- Hand lever of a toy hydraulic arm; it pushes and pulls the plunger of a small water syringe.
- All sizes are from its pivot axis, along the lever and forward of it.
- Pivot: slots 5.25 mm wide, closed 8.35 mm to each side of the middle, over a well 9.5 mm wide with its floor 5.5 mm below the axis.
- Back stop: a land 8.3 to 10.3 mm up, which the back face must meet, 5 mm behind the axis, at 3° past upright. Forward swing: 30°.
- Syringe: a cap 17 mm wide with 3 mm cross pins, 30.8 mm over their ends. The pin axis is 78 mm up and 17 mm forward. The cap must clip in by hand and turn.
- Knob: its centre at 128 mm, its flat at 115.1 mm, with a spigot 8 mm long, 5.5 mm across and 5.8 mm over four short ribs.
- Load: 22 N at the knob, both ways.
- Levers stand 40 mm apart. 200,000 a year.

Pulling back against the stop is the worst case: 22 N × 117.7 mm = 2,590 N mm at the top of the land. An H section 9 mm wide and 10 mm deep suits that, and a mould that parts through the pins. At the foot its two cheeks are 2.8 mm thick, which gives 93 mm³ and 28 MPa. That is acceptable in ABS. Higher up the moment falls, and the cheeks thin to 2 mm.

The foot is round, 5 mm in radius, and turns clear of the well's floor.

A bracket 36 mm wide carries two snap forks, and leaves 4 mm to the next lever's. It is hollow from behind. Each fork has a 3.2 mm seat and a 2.3 mm mouth, so a 3 mm pin clicks in. A window under each fork lets the steel form the lips without a slide. Only the knob's socket, 5.6 mm across, needs one.

CAD program (CadQuery, mm):

```python
"""Lever. Its pivot axis is X; up the lever is +Y, and forward is +Z."""

from math import cos, radians, sin, sqrt, tan
import cadquery as cq

DRAFT = 1.0
RIB_DRAFT = 0.6  # thin walls, ribs and bores
WALL = 1.6
CHEEK_T, WEB_T = 2, 3.4  # the H section
LEAD = 0.4  # lead-in chamfers
FAR = 30
PIN_D = 3
FORK_X, FORK_W, FORK_WEB, FORK_ROOT, FORK_TIP = 8.8, 5.8, 1.5, 7.2, 3.4
LONG_MOUTH = 2.3  # long prongs spring more easily, and take deeper lips
GUSSET_W, GUSSET_H = 1.7, 4.5
LIP_W = 1.6  # the lips are at the prongs' free edge, where these can spring
SEAT_R = PIN_D / 2 + 0.1
LEVER_W = 9
LEVER_D = 10
LEVER_L = 128
LEVER_PIN_D = 5
LEVER_PIN_END = 8
FOOT_CHEEK_T = 2.8  # the cheeks thicken toward the foot, where the back stop bends the lever
BRACKET_Y, BRACKET_W, BRACKET_H, BRACKET_PIN = 78, 36, 12, 17
SLOT_W, SLOT_L, SLOT_PITCH, LEVER_SLOT_Y = 2.7, 8, 17, 13
BALL_FLAT = 12.9
SPIGOT_D = 5.6
SPIGOT_L = 8
LEVER_TOP = LEVER_L - BALL_FLAT


def oblong(x0, x1, y0, y1, r=0):
    sketch = cq.Sketch().push([((x0 + x1) / 2, (y0 + y1) / 2)]).rect(abs(x1 - x0), abs(y1 - y0)).reset()
    if r:
        sketch = sketch.vertices().fillet(r).reset()
    return sketch


def symmetric(*half):
    """The corners of an outline from its right half."""
    return [*half, *[(-x, y) for x, y in reversed(half)]]


def arch(width, centre, end, taper=RIB_DRAFT):
    """A round end about (0, centre), whose sides open out by the draft as far as z = end."""
    way, r, a = 1 if end > centre else -1, width / 2, radians(taper)
    touch = (r * cos(a), centre - way * r * sin(a))
    mouth = r / cos(a) + abs(end - centre) * tan(a)
    return (
        cq.Workplane("XZ")
        .moveTo(*touch)
        .threePointArc((0, centre - way * r), (-touch[0], touch[1]))
        .lineTo(-mouth, end)
        .lineTo(mouth, end)
        .close()
    )


def rise(sketch, z0, z1, taper=DRAFT, edge=0):
    """Extrudes a plan from z0 to z1, up or down; it narrows by the draft on its way, and edge rounds its far end."""
    feature = cq.Workplane("XY").placeSketch(sketch).extrude(abs(z1 - z0), taper=taper)
    if edge:
        feature = feature.faces(">Z").edges().fillet(edge)
    if z1 < z0:
        feature = feature.mirror("XY")
    return feature.translate((0, 0, z0))


def span(front, side):
    """The solid that has a front view (x, z) and the corners (y, z) of a side view."""
    return front.extrude(FAR, both=True).intersect(
        cq.Workplane("YZ").polyline(side).close().extrude(FAR, both=True)
    )


def leaning(y0, y1, height):
    """A side view that stands on z = 0, whose ends lean in by the draft."""
    lean = height * tan(radians(RIB_DRAFT))
    return [(y0, 0), (y1, 0), (y1 - lean, height), (y0 + lean, height)]


def fork_lips(reach):
    """Half the gap between a fork's lips, and the height at which they begin."""
    half = LONG_MOUTH / 2
    return half, reach + sqrt(SEAT_R**2 - half**2)


def fork_slot(reach, below):
    """The room between a fork's prongs, up to their lips, and the window under it that the steel comes through."""
    _, lip = fork_lips(reach)
    lean = (lip + below) * tan(radians(RIB_DRAFT))
    return span(
        arch(2 * SEAT_R, reach, -below),
        [(FORK_WEB, -below), (FORK_W + 0.9, -below), (FORK_W + 0.1, lip), (FORK_WEB + lean, lip)],
    )


def fork(reach):
    """A snap fork on z = 0, for a pin along Y at z = reach: a cradle carries the pin and two lips keep it there."""
    top, (mouth, lip), side = reach + FORK_TIP, fork_lips(reach), FORK_ROOT / 2
    corners = symmetric((side, 0), (side - 0.3, reach + 1.4), (side - 1, top))
    front = cq.Sketch().polygon([*corners, corners[0]]).vertices(">>Y[1]").fillet(3).reset()
    prongs = span(cq.Workplane("XZ").placeSketch(front), leaning(0, FORK_W, top))
    gusset = cq.Workplane("XZ").polyline(symmetric((side + GUSSET_W, 0), (side - 0.3, GUSSET_H))).close()
    seat_end = FORK_W - LIP_W
    seat = span(arch(2 * SEAT_R, reach, top), [(-1, 0), (seat_end, 0), (seat_end, top), (-1, top)])
    entry = (
        cq.Workplane("XZ")
        .polyline(symmetric((mouth, reach), (mouth, lip + 0.3), (SEAT_R + 0.2, top)))
        .close()
        .extrude(FAR, both=True)
    )
    return prongs.union(span(gusset, leaning(0, FORK_WEB, top))).cut(seat).cut(entry)


def fork_places(feature):
    """A pair of a fork's features, on the front of the bracket."""
    return [
        feature.rotate((0, 0, 0), (0, 0, 1), -side * 90).translate((side * FORK_X, BRACKET_Y, LEVER_D / 2))
        for side in (-1, 1)
    ]


LEVER_FORK = (BRACKET_PIN - LEVER_D / 2, WALL)


def make_lever():
    x, half, inner = LEVER_W / 2, LEVER_D / 2, LEVER_W / 2 - CHEEK_T
    low, high = BRACKET_Y - BRACKET_H / 2, BRACKET_Y + BRACKET_H / 2
    channel_end, foot = LEVER_TOP - SPIGOT_L - 2, x - FOOT_CHEEK_T

    blade = oblong(-x, x, 0, LEVER_TOP)
    lever = rise(blade, 0, half, edge=0.4).union(rise(blade, 0, -half, edge=0.4))
    barrel = cq.Workplane("YZ").circle(LEVER_D / 2).extrude(LEVER_D, both=True)
    for way in (1, -1):
        lever = lever.union(rise(oblong(-x, x, -LEVER_D, LEVER_D), 0, way * LEVER_D).intersect(barrel))
    axle = (
        cq.Workplane("YZ", origin=(-LEVER_PIN_END, 0, 0))
        .circle(LEVER_PIN_D / 2)
        .extrude(2 * LEVER_PIN_END)
        .faces("|X")
        .edges()
        .chamfer(LEAD)
    )
    lever = lever.union(axle)

    # bracket, hollow from behind
    lever = lever.union(rise(oblong(-BRACKET_W / 2, BRACKET_W / 2, low, high, 3), 0, half, edge=0.4))
    for side in (-1, 1):
        hollow = oblong(side * x, side * (BRACKET_W / 2 - WALL), low + WALL, high - WALL, 1.4)
        lever = lever.cut(rise(hollow, 0, half - WALL, RIB_DRAFT))

    # H section, with three windows in the web
    def flare(end):
        """The part of the channel that widens up the lever, as far as y = end."""
        slope = (inner - foot) / (low - LEVER_SLOT_Y)
        start = -LEVER_D
        a, b = [foot + (y - LEVER_SLOT_Y) * slope for y in (start, end)]
        return cq.Sketch().polygon([(-a, start), (a, start), (b, end), (-b, end), (-a, start)])

    straight = oblong(-foot, foot, -LEVER_D, 2 * LEVER_SLOT_Y)
    lever = lever.cut(rise(straight, half, WEB_T / 2)).cut(rise(flare(low), half, WEB_T / 2))
    lever = lever.cut(rise(oblong(-inner, inner, high, channel_end), half, WEB_T / 2))
    back = rise(flare(LEVER_TOP), -half, -WEB_T / 2).intersect(
        rise(oblong(-inner, inner, -2 * LEVER_D, channel_end), -half, -WEB_T / 2)
    )
    lever = lever.cut(rise(straight, -half, -WEB_T / 2)).cut(back)
    lever = lever.cut(
        rise(oblong(0.1 - inner, inner - 0.1, low + WALL, high - WALL), -WEB_T / 2, half - WALL, RIB_DRAFT)
    )
    windows = (
        cq.Workplane("XY")
        .pushPoints([(0, LEVER_SLOT_Y + k * SLOT_PITCH) for k in range(3)])
        .placeSketch(oblong(-SLOT_W / 2, SLOT_W / 2, -SLOT_L / 2, SLOT_L / 2, 0.7))
        .extrude(half, both=True)
    )
    lever = lever.cut(windows)

    reach, below = LEVER_FORK
    for prongs in fork_places(fork(reach)):
        lever = lever.union(prongs)
    for slot in fork_places(fork_slot(reach, below)):
        lever = lever.cut(slot)

    # spigot bore, with a lead-in
    r, bottom = SPIGOT_D / 2, LEVER_TOP - SPIGOT_L - 0.5
    bore = (
        cq.Workplane("XY")
        .polyline([(0, LEVER_TOP), (r + LEAD, LEVER_TOP), (r, LEVER_TOP - LEAD), (r, bottom), (0, bottom)])
        .close()
        .revolve(360, (0, 0, 0), (0, 1, 0))
    )
    return lever.cut(bore)


result = make_lever()
```
